The upper eye of a suspension damper has to swing beside a rover's side plate. This part is the pivot that it swings on.

- Side plate: 12 mm thick, with an M8 thread. Its face is the datum.
- Damper eye: bore 12.05 mm, 14 mm wide, 20 mm outside, its middle 16.4 mm from the plate.
- An M8 screw with a 17 mm washer comes from the eye's free side.
- The eye swings about 4.5° in all and must stay free with the screw fully tight.
- Load: 580 N across the axis, when one wheel carries the whole robot.
- Gravel dust and spray.
- 600 a year.

The screw must clamp something solid while the eye stays loose. So the sleeve takes the clamping force, and the eye turns on its 12 mm outside. That journal is 14.2 mm long for a 14 mm eye, which leaves 0.1 mm each side.

A collar 9.3 mm long fills the space to the plate. It is 20 mm across, like the eye, so it gives the eye a full side face and the joint a broad seat. The 8.4 mm bore clears the screw.

At the step, 580 N acts 7.1 mm away: 4.1 N m in a 12 × 8.4 mm tube, or 32 MPa. The clamping force adds far more. An A2-70 screw at its full 17 N m pulls about 12 kN: 208 MPa in the same tube and 240 in all, while soft 303 bar may yield at 190. So the sleeve as drawn does not stand a screw tightened to its own limit, and the drawing must set 10 N m. That gives about 7.1 kN and 155 MPa in all, and with a friction of 0.15 the seat still holds 1060 N against the 580.

Collar and journal are one piece, turned from 20 mm bar. 303 stainless cuts freely and needs no coating that the swinging eye would wear off.

The model, in FreeCAD:

```python
"""Damper sleeve."""

import FreeCAD as App
import Part
from FreeCAD import Vector

CLEAR = {3: 3.4, 4: 4.5, 5: 5.5, 6: 6.6, 8: 8.4}  # clearance holes
ARM_Y = 176
BUSH_FLANGE = 1.5
END_FLOAT = 0.1
SLEEVE_D = 12
SLEEVE_COLLAR = 20
DAMPER_Y = 146
EYE_W = 14
PLATE_T, PLATE_OUT = 12, ARM_Y - BUSH_FLANGE - END_FLOAT
PLATE_IN = PLATE_OUT - PLATE_T


def half_section(*outlines):
    """The section of a round piece, from (radius, height) points."""
    points = [Vector(r, 0, z) for outline in outlines for r, z in outline]
    return Part.Face(Part.makePolygon(points + points[:1]))


def sleeve_profile(collar, eye):
    """The outside of a sleeve for an eye of this width."""
    top = collar + eye + 2 * END_FLOAT
    return [(SLEEVE_COLLAR / 2, 0), (SLEEVE_COLLAR / 2, collar), (SLEEVE_D / 2, collar), (SLEEVE_D / 2, top - 0.3), (SLEEVE_D / 2 - 0.3, top)]


DAMPER_SLEEVE = sleeve_profile(PLATE_IN - DAMPER_Y - EYE_W / 2 - END_FLOAT, EYE_W)
profile = DAMPER_SLEEVE

section = half_section(profile, [(CLEAR[8] / 2, profile[-1][1]), (CLEAR[8] / 2, 0)])
sleeve = section.revolve(Vector(0, 0, 0), Vector(0, 0, 1), 360)

result = sleeve
Part.show(result)
```
